- Job: the front bumper of a small robot. It gives way when it touches someone and trips two switches.
- Datum: the outer face of the chassis's front wall, at mid-width, 56.5 mm above the floor.
- Guides: two 6 mm shoulder screws at ±95 mm, 12.5 up, pointing forward. Their heads stop the part 41 mm from the wall. Springs of 8.5 mm outside diameter sit on them and start 1 mm from the wall.
- Motion: 8 mm back, against 8 to 17 N in all. A push at one corner must work too.
- Switches: two, 20 × 22 × 8 mm, at ±68, rear faces 10.5 from the wall, screw holes 13 apart.
- Floor sensors: two 30 × 12 mm boards at ±126, 29 forward, 11.5 up, holes 23 apart. Each looks at the floor at ±180, 76 forward.
- Neighbours: wheels from ±161 outward; a nose of 650 mm plan radius, 74 forward at its middle. A push-on rubber edge for 3 mm sheet goes on the front.
- 100 a year.

Everything mounts at its own height and angle, and only 100 are needed, so one sintered PA12 piece is better than a plate with brackets.

The base is a 3 mm blade, which the rubber edge grips. It is 292 mm wide, 15 mm clear of each wheel, and its front follows the nose's 650 mm radius 5 mm ahead of it, so it touches first. Its rear edge stands 8 mm from the wall and is the end stop.

Two bosses 22 mm long run on the screws, which leaves 18 mm for each spring. Their holes are slots, 6.3 high and 7 wide, so that the blade can swing when one corner is pressed. A low rib joins the bosses.

Pads that rise 4 mm from the blade carry the switches. The sensors sit on wedges cut square to their line of sight, with a window through each. The part is printed lying on its blade, then painted.

CAD program (build123d, mm):

```python
"""Bumper. The origin lies on the chassis's front wall, at the blade's underside. Only its edge shows."""

from build123d import *

SIDES = (1, -1)  # left, right
UP = (Align.CENTER, Align.CENTER, Align.MIN)
DOWN = (Align.CENTER, Align.CENTER, Align.MAX)
PILOT = {1.7: 1.3, 2.2: 1.7, 2.9: 2.3, 3.5: 2.8}  # for thread-forming screws
LEAD_IN = 0.5
WHEEL_X = 180
SHELL_FRONT = -189
NOSE_R = 650
SHELL_TILT = 5
SHELL_RIM_Z = 49
TRAY_FRONT = -114
BLADE_X, BLADE_Z, BLADE_T, BLADE_PROUD, BUMP, BLADE_PAD = 146, 56.5, 3, 5, 8, 7
GUIDE_X, GUIDE_Z, GUIDE_D, GUIDE_L, GUIDE_BOSS, GUIDE_WASHER, GUIDE_SLOT = 95, 69, 6, 40, (16, 22), 1, 7
BUMP_SWITCH_X, BUMP_SWITCH, BUMP_SWITCH_HOLES, BUMP_SWITCH_GAP = 68, (20, 22, 8), 13, 10.5
FLOOR_SENSOR_AT, FLOOR_SENSOR, FLOOR_SENSOR_HOLES = (126, -143, 68), (30, 12, 1.6), 23
FLOOR_OPTICS, FLOOR_SPOT = (13.6, 7, 8), (WHEEL_X, -190)  # each looks at the floor in its wheel's track
RUN = 0.3


def aim(origin, z_dir, x_dir=None):
    return Plane(origin=origin, x_dir=x_dir, z_dir=z_dir).location


def floor_frame(side):
    """A floor sensor's place: it looks along -Z."""
    at = Vector(side * FLOOR_SENSOR_AT[0], *FLOOR_SENSOR_AT[1:])
    back = at - Vector(side * FLOOR_SPOT[0], FLOOR_SPOT[1], 0)
    return aim(at, back, (back.Y, -back.X, 0))


SHELL = Location((0, 0, SHELL_RIM_Z), (-SHELL_TILT, 0, 0))
BUMPER = Pos(0, TRAY_FRONT, BLADE_Z)
BLADE_CENTRE = (0, (SHELL * Pos(0, SHELL_FRONT, 0)).position.Y - BLADE_PROUD - TRAY_FRONT + NOSE_R)  # of its edge, in the bumper's frame

boss_y, boss_z = GUIDE_BOSS[1] / 2 - GUIDE_L - GUIDE_WASHER, GUIDE_Z - BLADE_Z
switch_y, sensors = -BUMP_SWITCH_GAP - BUMP_SWITCH[1] / 2, [BUMPER.inverse() * floor_frame(s) for s in SIDES]
with BuildPart() as part:
    with Locations(*sensors):
        Box(*FLOOR_SENSOR[:2], 30, align=DOWN)
    Box(2 * BLADE_X, 200, 40, align=UP, mode=Mode.INTERSECT)
    with BuildSketch() as plan:
        with Locations((0, -BUMP)):  # the rear edge is the stop
            Rectangle(2 * BLADE_X, 100, align=(Align.CENTER, Align.MAX))
        with Locations(BLADE_CENTRE):
            Circle(NOSE_R, mode=Mode.INTERSECT)
        fillet(plan.vertices().group_by(Axis.Y)[0], 2)
        fillet(plan.vertices().group_by(Axis.Y)[-1], 8)
    extrude(amount=BLADE_T)
    with Locations(*[(s * GUIDE_X, boss_y) for s in SIDES]):
        Box(*GUIDE_BOSS, boss_z + GUIDE_BOSS[0] / 2, align=UP)
    with Locations(*[(s * BUMP_SWITCH_X, switch_y) for s in SIDES]):
        Box(*BUMP_SWITCH[:2], BLADE_PAD, align=UP)
    with Locations((0, boss_y)):
        Box(2 * GUIDE_X, 3, BLADE_PAD, align=UP)
    with Locations(*[(s * BUMP_SWITCH_X, switch_y, BLADE_PAD) for s in SIDES]):
        with GridLocations(BUMP_SWITCH_HOLES, 1, 2, 1):
            Hole(PILOT[2.2] / 2)
    with Locations(*sensors):
        Box(FLOOR_OPTICS[0] + 1, FLOOR_OPTICS[1] + 1, 60, mode=Mode.SUBTRACT)
        with GridLocations(FLOOR_SENSOR_HOLES, 1, 2, 1):
            Hole(PILOT[2.2] / 2, 7)
    with BuildSketch(Plane.XZ.offset(-boss_y)):  # slots, so that it can swing when one corner is pressed
        with Locations(*[(s * GUIDE_X, boss_z) for s in SIDES]):
            SlotOverall(GUIDE_SLOT, GUIDE_D + RUN)
    extrude(amount=GUIDE_BOSS[1] / 2, both=True, mode=Mode.SUBTRACT)
    chamfer(part.edges(Select.LAST).group_by(Axis.Y)[0], LEAD_IN)

result = part.part
```
